The cover encloses the motor and encoder of a robot's gearmotor. Put z = 0 on the motor's mounting face, rearward positive, on the motor's axis.

In front is a 2 mm metal plate, 32.8 x 33.8, which the cover must clamp against a gear case 35 x 36 outside with R6 corners. That case's rim ends at z = -1.25. Two 2.2 mm tapping screws come through at (13, -13.5) and (-13, 13.5) and reach z = 6.6.

The motor is 24.4 across and 30.8 long; a 14 mm magnet behind it ends at z = 34.7. The encoder board, 1.6 mm thick, needs its front face at z = 36.7, held by 2.2 mm screws at (10.5, 11) and (-10.5, -11) that reach 6.4 mm ahead of it. Its jack, 13.4 wide and 13 high, faces -x with the mouth at x = -17.3; fingers must reach the latch. Two motor leads pass the board at (12, -4.5). A 1.7 mm cap, held by the board's screws, lies flush in the cover's rear end, 0.3 mm behind the jack.

Everything slides through a 36.2 x 37.2 window and must end before z = 54.6. 800 a year.

A sleeve open at both ends lets the motor enter from the front and the board from behind, and it moulds in ABS without slides. It is 54 mm long. Its outside narrows by 1 degree a side, which releases it from the mould and eases it through the window.

Inside, a 1.8 mm ledge carries the board. Its 25 mm hole opens the board's front to the magnet, and a slot beside it passes the leads. Bosses under the ledge take the board's screws. Beyond the ledge the sleeve forms a pocket that locates the board.

The front rim starts at z = -0.75, so 0.5 mm stays open to the gear case and the screws clamp the plate. Behind those screws the two corners are fluted outside, since solid corners would sink. The jack stands in a notch open to the rear end, with 0.3 mm each side, where a finger reaches the latch.

The part in FreeCAD (millimetres):

```python
"""Motor cover. A sleeve, open at both ends; two corners are fluted beyond the screws to keep the wall even. Here z = 0 lies 23.4 ahead of the motor's mounting face."""

import math
import FreeCAD as App
import Part
from FreeCAD import Vector

TAP_PILOT = 1.75
TAP_BOSS = 6
PILOT_DEPTH = 8.7
BODY_W = 35
BODY_H = 36
BODY_R = 6
BODY_WALL = 1.8
CASE_DRAFT, COVER_DRAFT, INSIDE_R = 0.55, 1, 0.6
BUSH_FLANGE_T = 1
BOSS_L = 9.5
END_PLAY = 0.15
CLUSTER_L = 5.3
THIRD_Z = BOSS_L + BUSH_FLANGE_T
FIRST_Z = THIRD_Z + CLUSTER_L + END_PLAY
BULKHEAD_Z, BULKHEAD_T, BULKHEAD_INSET, BULKHEAD_PLAY = FIRST_Z + CLUSTER_L + END_PLAY, 2, 1.1, 0.3
RIM_GAP = 0.5
COVER_RIM = BULKHEAD_Z + (BULKHEAD_T + RIM_GAP) / 2
CASE_SCREWS = [(13, -13.5), (-13, 13.5)]
CAN_L = 30.8
CAN_Z = BULKHEAD_Z + BULKHEAD_T
MAGNET_T = 2.5
MAGNET_Z = CAN_Z + CAN_L + 1.4
ENCODER_Z, ENCODER_SCREWS, ENCODER_PLAY = MAGNET_Z + MAGNET_T + 2, [(10.5, 11), (-10.5, -11)], 0.3
LEDGE_HOLE = 25
ENCODER_BOSS_D = 4.8
ENCODER_BOSS_L = 7.5
ENCODER_JACK_X, LEAD_SLOT_XY, LEAD_SLOT_W = -17.3, (12, -4.5), 3
PCB_T = 1.6
JACK_W = 13.4
JACK_H = 13
JACK_L = 18
COVER_END = ENCODER_Z + PCB_T + JACK_H + 2


def draft(length, angle):
    """How far a wall leans over a length."""
    return length * math.tan(math.radians(angle))


def outline(corners, z):
    """A closed wire at height z, from square corners given as (x, y, radius)."""
    points = [Vector(x, y, z) for x, y, r in corners]
    starts, arcs, ends = [], [], []
    for i, p in enumerate(points):
        r = corners[i][2]
        u = (points[i - 1] - p).normalize()
        v = (points[(i + 1) % len(points)] - p).normalize()
        starts.append(p + u * r)
        ends.append(p + v * r)
        middle = p + (u + v) * (r * (1 - math.sqrt(0.5)))
        arcs.append(Part.Arc(starts[-1], middle, ends[-1]).toShape() if r else None)
    edges = []
    for i, arc in enumerate(arcs):
        edges.append(Part.LineSegment(ends[i - 1], starts[i]).toShape())
        if arc:
            edges.append(arc)
    return Part.Wire(edges)


def rectangle(x, y, w, h, r, z):
    """A rectangle centred on (x, y), with corners of radius r."""
    return outline([(x + sx * w / 2, y + sy * h / 2, r) for sx, sy in ((1, 1), (-1, 1), (-1, -1), (1, -1))], z)


def loft(lower, upper):
    return Part.makeLoft([lower, upper], True, True)


def body_section(z, inset=0):
    return rectangle(0, 0, BODY_W - 2 * inset, BODY_H - 2 * inset, BODY_R - inset, z)


def corner_columns(d, z, length, angle):
    """Columns round the two case screws, run out into their corners."""
    grow = draft(length, angle)
    columns = []
    for x, y in CASE_SCREWS:
        cx = x + math.copysign(TAP_BOSS - d / 2, x)
        cy = y + math.copysign(TAP_BOSS - d / 2, y)
        size = 2 * TAP_BOSS
        columns.append(loft(rectangle(cx, cy, size, size, d / 2, z),
                            rectangle(cx, cy, size + 2 * grow, size + 2 * grow, d / 2 + grow, z + length)))
    return columns


def room_section(z, inset, blend_r):
    """The inside of the cover, with the screws' columns blended into the walls."""
    a = BODY_W / 2 - BODY_WALL - inset
    b = BODY_H / 2 - BODY_WALL - inset
    column_r = TAP_BOSS / 2 + inset
    x, y = CASE_SCREWS[1]
    x, y = x + column_r, y - column_r
    half = [
        (a, b, BODY_R - BODY_WALL - inset),
        (x, b, blend_r),
        (x, y, column_r),
        (-a, y, blend_r),
    ]
    return outline(half + [(-px, -py, r) for px, py, r in half], z)


def motor_room():
    """The inside of the motor cover up to the ledge of the encoder board, with the bosses under that ledge and the case screws' pilots."""
    top = ENCODER_Z - BODY_WALL
    lean = draft(top - CAN_Z, COVER_DRAFT)
    room = loft(room_section(CAN_Z, 0, 2 * INSIDE_R), room_section(top, lean, 2 * INSIDE_R - lean))
    room = room.makeFillet(INSIDE_R, [e for e in room.Edges if e.CenterOfMass.z > top - 0.01])
    rebate = Part.Face(body_section(COVER_RIM, BULKHEAD_INSET - BULKHEAD_PLAY))
    room = room.fuse(rebate.extrude(Vector(0, 0, CAN_Z - COVER_RIM)))
    r = ENCODER_BOSS_D / 2
    for x, y in ENCODER_SCREWS:
        room = room.cut(Part.makeCone(r, r + draft(ENCODER_BOSS_L, CASE_DRAFT), ENCODER_BOSS_L,
                                      Vector(x, y, ENCODER_Z - ENCODER_BOSS_L)))
    r = TAP_PILOT / 2 + 0.04
    for x, y in CASE_SCREWS:
        room = room.fuse(Part.makeCone(r, r - draft(PILOT_DEPTH, CASE_DRAFT), PILOT_DEPTH, Vector(x, y, CAN_Z)))
    return room


def encoder_pocket():
    """The pocket in the cover's open end, which pilots the encoder board and the cap."""
    inset = draft(ENCODER_Z - CAN_Z, COVER_DRAFT)
    grow = draft(COVER_END - ENCODER_Z, CASE_DRAFT)
    return loft(room_section(ENCODER_Z, inset, 2 * INSIDE_R),
                room_section(COVER_END, inset - grow, 2 * INSIDE_R + grow))


def lead_slot(end):
    """The motor leads' way past ledge and board, out to x = end."""
    x, y = LEAD_SLOT_XY
    start = x - LEAD_SLOT_W / 2
    return Part.Face(rectangle((start + end) / 2, y, end - start, LEAD_SLOT_W, 1, ENCODER_Z))


flute_z, sill = CAN_Z + PILOT_DEPTH + BODY_WALL, ENCODER_Z + PCB_T - ENCODER_PLAY

cover = loft(body_section(COVER_RIM), body_section(COVER_END, draft(COVER_END - COVER_RIM, COVER_DRAFT)))
for flute in corner_columns(TAP_BOSS - 2 * BODY_WALL, flute_z, COVER_END - flute_z, COVER_DRAFT):
    cover = cover.cut(flute)
cover = cover.cut(motor_room())
cover = cover.cut(encoder_pocket())

cover = cover.cut(Part.makeCylinder(LEDGE_HOLE / 2, BODY_WALL, Vector(0, 0, ENCODER_Z - BODY_WALL)))
cover = cover.cut(lead_slot(LEAD_SLOT_XY[0] + LEAD_SLOT_W / 2).extrude(Vector(0, 0, -BODY_WALL)))

pilot_r = TAP_PILOT / 2 + 0.04
for x, y in ENCODER_SCREWS:
    cover = cover.cut(Part.makeCone(pilot_r - draft(ENCODER_BOSS_L, CASE_DRAFT), pilot_r, ENCODER_BOSS_L,
                                    Vector(x, y, ENCODER_Z - ENCODER_BOSS_L)))

# The jack stands out through a notch, so that a finger reaches the plug's latch
notch_w = JACK_W + 2 * ENCODER_PLAY
notch_grow = 2 * draft(COVER_END - sill, CASE_DRAFT)
cover = cover.cut(loft(rectangle(ENCODER_JACK_X, 0, JACK_L, notch_w, 0, sill),
                       rectangle(ENCODER_JACK_X, 0, JACK_L + notch_grow, notch_w + notch_grow, 0, COVER_END)))

result = cover
Part.show(result)
```
